Under the tip of a robot's forearm, a steel tube 150 mm wide with a 5 mm wall and 10 mm corner radii, hangs the gearbox that turns the gripper. This part sits on the tube's underside and gives the gearbox a true seat. The tube ends 62 mm past the wrist axis, in a welded end plate 15 mm thick that is flush with its underside. From the wrist axis, the gearbox has a 110 mm spigot 10 mm long, a flange 138 mm across, and eight M6 screws on a 124 mm circle; its body passes up through a 108 mm bore in the tube. A 5 mm setting pin must enter from below, 75 mm from the axis at 45° to the arm. The seat takes 300 N m of torque and hangs 80 kg. We need 150 a year.

A 5 mm tube wall is thin for M6 threads and isn't flat after welding. The pad adds 11 mm of S235, enough for the 10 mm spigot and for about 8 mm of screw thread.

It is a 140 mm square with its corners cut by 10 mm. That leaves 5 mm of tube beside it, and the weld fills the gap of up to 1.3 mm where the tube's corners curve away. In front the pad reaches 8 mm past the tube's end onto the end plate, so the weld between those two is ground flush before the pad goes on. The square matters: the setting pin stands 75 mm out, past the gearbox's flange, where a 140 mm disc would have no metal.

The blank is laser-cut. Its lower face, the 110 mm bore and the threads are finished only after welding, parallel to the elbow's seat, so that wrist and elbow axes come out parallel. The bore has a 0.5 mm lead-in at the bottom, where the spigot enters. At 300 N m each screw position carries 300 / 0.062 / 8 = 605 N, which friction under the flange holds.

The model, in FreeCAD:

```python
"""Wrist pad."""

import math
import FreeCAD as App
import Part
from FreeCAD import Vector

LEAD = 0.5  # lead-in chamfer of bores and spigots


def polar(radius, angle):
    return radius * math.cos(math.radians(angle)), radius * math.sin(math.radians(angle))


def circle_of(diameter, count, start=0):
    return [polar(diameter / 2, start + 360 * k / count) for k in range(count)]


ZERO_PIN = 5
WRIST_ZERO = polar(75, 45)
WRIST_BORE = 110
WRIST_PAD = (140, 140, 11)
WRIST_SCREWS = circle_of(124, 8, 22.5)


def drill(shape, d, depth, spots):
    """Holes that run up from the underside."""
    for x, y in spots:
        shape = shape.cut(Part.makeCylinder(d / 2, depth, Vector(x, y, 0)))
    return shape


def ream(shape, d, depth, spots):
    """Holes that run up from the underside, with a lead-in where they open."""
    shape = drill(shape, d, depth, spots)
    for x, y in spots:
        shape = shape.cut(Part.makeCone(d / 2 + LEAD, d / 2, LEAD, Vector(x, y, 0)))
    return shape


def octagon(side, cut):
    a = side / 2
    b = a - cut
    corners = [(a, -b), (a, b), (b, a), (-b, a), (-a, b), (-a, -b), (-b, -a), (b, -a)]
    points = [Vector(x, y, 0) for x, y in corners]
    return Part.Face(Part.makePolygon(points + points[:1]))


pad = octagon(WRIST_PAD[0], 10).extrude(Vector(0, 0, WRIST_PAD[2]))
pad = ream(pad, WRIST_BORE, WRIST_PAD[2], [(0, 0)])
pad = drill(pad, 6, WRIST_PAD[2], WRIST_SCREWS)
pad = ream(pad, ZERO_PIN, 8, [WRIST_ZERO])

result = pad
Part.show(result)
```
